People operate a mobile robot with two small switches in each front corner of its plastic skin. This part holds them.

Datum: the skin's outer face at the middle of the opening; x along it, to the right as seen from outside, y up, z outward.

- The skin is 4 mm thick and curves round a vertical axis with a 150 mm outside radius, leaning about 1.1° inward toward the top.
- Its opening is 90 × 37 mm with 9 mm corners. No fasteners may show outside.
- The switches sit at x −14.5 and +6.5. Each has a 12 mm barrel threaded for 12 mm, a 15 mm collar, and a top 2.5 mm above its seat. A 3 mm nut holds it from behind.
- Passing legs and trolleys must not press them: tops at least 8 mm below the skin.
- Thumb pressure, splashes.
- The same part serves the left and right corners: 200 a year.

The part has to fit the inside of a curved, leaning wall. Printed in PA12 powder, that face comes straight off the machine without a tool.

It is a shallow tub behind the opening. Its front follows the skin's inner face and overlaps the opening by 4 mm at the ends and 5 above and below. This lip is the bonding face, so nothing shows outside.

The floor lies 12 mm below the datum. A switch's top is then 9.5 mm below it, and still 8.8 below the skin at x −14.5, where the corner has curved away by 0.7. The floor is 3.5 mm thick: with the nut it uses 6.5 mm of the 12 mm thread. The two holes are 12.3 mm, an easy fit for the barrels. The tub keeps the opening's 9 mm corners, so its walls run on flush from the skin's edge.

The part in CadQuery (millimetres):

```python
"""Button pocket. A tub for buttons, bonded behind the shell."""

import math
import cadquery as cq

SHELL_PLAN = 293, 164, 150, 464
SHELL_Z = 20, 144, 156  # lower edge, start of the chamfer, top
SHELL_WALL = 4
SHELL_LEAN = 2.4  # draft over the wall's height
POCKET_Z, POCKET_L, POCKET_H, POCKET_R, POCKET_DEEP, POCKET_T = 74, 90, 37, 9, 12, 3.5
BUTTONS = (-14.5, 6.5)
BUTTON_D = 12


def rounded(w, h, r, depth):
    """A block with round corners that goes down from the XY plane."""
    return cq.Workplane("XY").rect(w, h).extrude(-depth).edges("|Z").fillet(r)


def lean(z):
    low, rim, _ = SHELL_Z
    return SHELL_LEAN * ((low + rim) / 2 - z) / (rim - low)


def shell_corner(inset=0, past=0):
    """The cone inside the shell's corner, inset from its outer face. The XY plane touches the shell; the y axis points up."""
    low, rim, _ = SHELL_Z
    r = SHELL_PLAN[2]
    ease = inset * math.tan(math.radians(22.5))
    bottom, top = low - past - POCKET_Z, rim - ease - POCKET_Z
    return (
        cq.Workplane("XY", origin=(0, 0, -r))
        .polyline([
            (0, bottom),
            (r + lean(low - past) - inset, bottom),
            (r + lean(rim) - inset, top),
            (0, top),
        ])
        .close()
        .revolve(360, (0, 0), (0, 1))
    )


places = BUTTONS
hole = BUTTON_D

holes = (
    cq.Workplane("XY", origin=(0, 0, -POCKET_DEEP))
    .pushPoints([(x, 0) for x in places])
    .circle((hole + 0.3) / 2)
    .extrude(-POCKET_T)
)

result = (
    rounded(POCKET_L + 8, POCKET_H + 10, POCKET_R + 4, POCKET_DEEP + POCKET_T)
    .intersect(shell_corner(SHELL_WALL, 1))
    .cut(rounded(POCKET_L, POCKET_H, POCKET_R, POCKET_DEEP))
    .cut(holes)
)
```
